Holds the two front glasses of a camera lens and closes the iris chamber behind them. In mm, heights from the carrier's front face, forward positive.

- Carrier: bore 32.8; six M1.6 screws at radius 17.9, every 60° from 30°. Alternate screws also hold a front ring that rests on this part at +0.6, with a 28.5 bore.
- Glasses 16.4 across, clear to 15. The rear one seats at −6.53; the front one's rear edge lies at −2.7.
- A threaded cone, M27 x 0.5, clamps the glass from the front.
- Iris blades reach up to −7.7. Their 1.2 pins, at radii 11.6 and 13.8, end at −7.3; no blade may slip off.
- A lever finger sweeps outside radius 15.3, up to −2.7.
- Screw heads turn past at radius 20.75.
- No stray light.
- 20,000 a year.

Centring matters most here, so the glass bore and the pilot are turned on one piece of 6061, which is then drilled and anodised black. The bore is 16.43 mm: 0.015 mm round the glass, which is never pressed in. The seat is open to the front, where both tool and glass enter.

A 32.76 mm pilot centres the cell in the carrier. The 0.6 mm flange ends at radius 20.3, which is 1.5 screw diameters beyond the hole centres and 0.45 mm clear of the passing heads.

At the rear a disc 30.2 mm across covers the blades with 0.15 mm to spare, and stays 0.2 mm inside the finger. Two grooves, 1.5 mm wide and 0.35 mm deep, take the pin ends, so a blade cannot climb off its pin. Between disc and pilot the body narrows to 19 mm, leaving a 1.3 mm wall round the glass.

CAD program (CadQuery, mm):

```python
"""Front cell. The carrier's front face is at z = 8.7, and +z is forward."""

import math
import cadquery as cq

CLOSE_FIT = 0.02
GLASS_FIT = 0.015
TAP = 1.6
TAP_CLEAR = 1.7
GLASS_R, CLEAR_R = 8.2, 7.5
GLASS = {"Front element": ((18.8, 8.6), (70.5, 6.4), (1.804, 46.6)),
         "Second element": ((-48.5, 4.5), (19.1, 3.7), (1.593, 35.3)),
         "Doublet flint": ((-25.5, -2.9), (-50.5, -3.7), (1.847, 23.8)),
         "Doublet crown": ((-50.5, -3.7), (-20.7, -5.4), (1.804, 46.6)),
         "Rear element": ((56.7, -5.6), (-73.3, -7.4), (1.773, 49.6))}


def height(face, r=CLEAR_R):
    """z of a lens face at radius r; it bears on its seat at CLEAR_R."""
    radius, vertex = face
    return vertex - radius + math.copysign(math.sqrt(radius**2 - r**2), radius)


SEAT = {name: (height(front), height(rear)) for name, (front, rear, _) in GLASS.items()}
CELL_BORE = GLASS_R + GLASS_FIT
MOUTH_R = 16.4
HELIX_Z = (-1.9, 8.7)
CONE_THREAD = (27, 7.7, 9.8)
CONE_R = CONE_THREAD[0] / 2
FINE_DEEP, COVER_R, COVER_Z, WAIST_R = 0.27, 15.1, (1.15, 2.1), 9.5
CELL_R, CELL_Z, PILOT_R, PILOT_Z, CELL_FLANGE_TOP = 14.2, 5.9, MOUTH_R - CLOSE_FIT, 7.4, 9.3
CELL_SCREWS = (30, 150, 270)
RING_SCREWS = (90, 210, 330)
CELL_SCREW_R = 17.9
CELL_FLANGE_R = CELL_SCREW_R + 1.5 * TAP
FRONT_CELL = [(CLEAR_R, COVER_Z[0]), (COVER_R, COVER_Z[0]), (COVER_R, COVER_Z[1]), (WAIST_R, COVER_Z[1]), (WAIST_R, CELL_Z), (CELL_R, CELL_Z), (CELL_R, PILOT_Z),
              (PILOT_R, PILOT_Z), (PILOT_R, HELIX_Z[1]), (CELL_FLANGE_R, HELIX_Z[1]), (CELL_FLANGE_R, CELL_FLANGE_TOP), (CELL_R, CELL_FLANGE_TOP),
              (CELL_R, CONE_THREAD[2]), (CONE_R, CONE_THREAD[2]), (CONE_R, CONE_THREAD[1]), (CONE_R - FINE_DEEP, CONE_THREAD[1]), (CONE_R - FINE_DEEP, 6.7),
              (CELL_BORE, 6.7), (CELL_BORE, SEAT["Second element"][1]), (CLEAR_R, SEAT["Second element"][1])]
PIVOT_R = 13.8
PIN_R = 11.6
PIN_GROOVE_W = 1.5
PIN_GROOVE_TOP = 1.5


def polar(r, angle):
    return r * math.cos(math.radians(angle)), r * math.sin(math.radians(angle))


def level(z):
    return cq.Workplane("XY").workplane(offset=z)


CELL_HOLES, RING_HOLES = ([polar(CELL_SCREW_R, a) for a in angles] for angles in (CELL_SCREWS, RING_SCREWS))

cell = cq.Workplane("XZ").polyline(FRONT_CELL).close().revolve(360, (0, 0, 0), (0, 1, 0))
for r in (PIVOT_R, PIN_R):
    cell = cell.cut(
        level(COVER_Z[0])
        .circle(r + PIN_GROOVE_W / 2)
        .circle(r - PIN_GROOVE_W / 2)
        .extrude(PIN_GROOVE_TOP - COVER_Z[0])
    )
cell = cell.cut(
    level(HELIX_Z[1])
    .pushPoints(CELL_HOLES + RING_HOLES)
    .circle(TAP_CLEAR / 2)
    .extrude(CELL_FLANGE_TOP - HELIX_Z[1])
)

result = cell
```
